On the back of a robot's elbow a flat plate carries cable entries, and this part keeps water-based paint mist out of the joint between plate and housing. Take the forearm's roll axis as zero: the joint runs from −60 to +132 mm and ±58 mm across, with corners of radius 52 at the near end and 28 at the far end, and windows in the plate reach to 119 mm and ±46 mm. Six M4 screws at −8, 42 and 104 mm, ±53 mm across, close it to a gap of 0.8 mm; the plate comes off when the cables are renewed, and 300 arms are built a year.

The seal has to lie flat, stay on metal and survive being opened. A closed band 10 mm wide follows the outline of the joint. Its inner edge is at ±48 mm and +122 mm, so along the straight sides it stays at least 2 mm clear of the windows. At the two far corners it overhangs the window by about 1.5 mm, which still leaves over 8 mm of the band backed.

The six holes of 4.5 mm lie in the middle of the band, with 2.75 mm of rubber on each side. The screws therefore also hold the gasket in place while the plate is offered up.

It is NBR sheet of 1 mm. The 0.8 mm gap squeezes it by a fifth, enough to take up the machined faces without pushing the rubber out. Laser cutting from sheet needs no punch, which suits 300 a year.

CAD program (OpenSCAD, mm):

```openscad
// Gland plate gasket.

$fn = 192;

CLEARANCE_M4 = 4.5;
BELT_CASE_Y = [-60, 132];
BELT_CASE_H = 116;
HOOD_RIM = 9;
COVER_GASKET_T = 1;
GLAND_PLATE_HOLES = [for (y = [-8, 42, 104], way = [1, -1]) [y, way * (BELT_CASE_H / 2 - 5)]];

// The outline of the joint, drawn in by inset. X runs along it from the roll axis: round at the near end, squarer at the far end.
module belt_case_outline(inset = 0, span = BELT_CASE_Y, height = BELT_CASE_H) {
    half = height / 2 - inset;
    far_r = max(28 - inset, 6);
    near_r = half - 6;
    hull()
        for (way = [1, -1]) {
            translate([span[1] - inset - far_r, way * (half - far_r)])
                circle(r = far_r);
            translate([span[0] + inset + near_r, way * (half - near_r)])
                circle(r = near_r);
        }
}

module gasket() {
    linear_extrude(height = COVER_GASKET_T)
        difference() {
            belt_case_outline();
            belt_case_outline(HOOD_RIM + 1);
            for (hole = GLAND_PLATE_HOLES)
                translate(hole)
                    circle(d = CLEARANCE_M4);
        }
}

gasket();
```
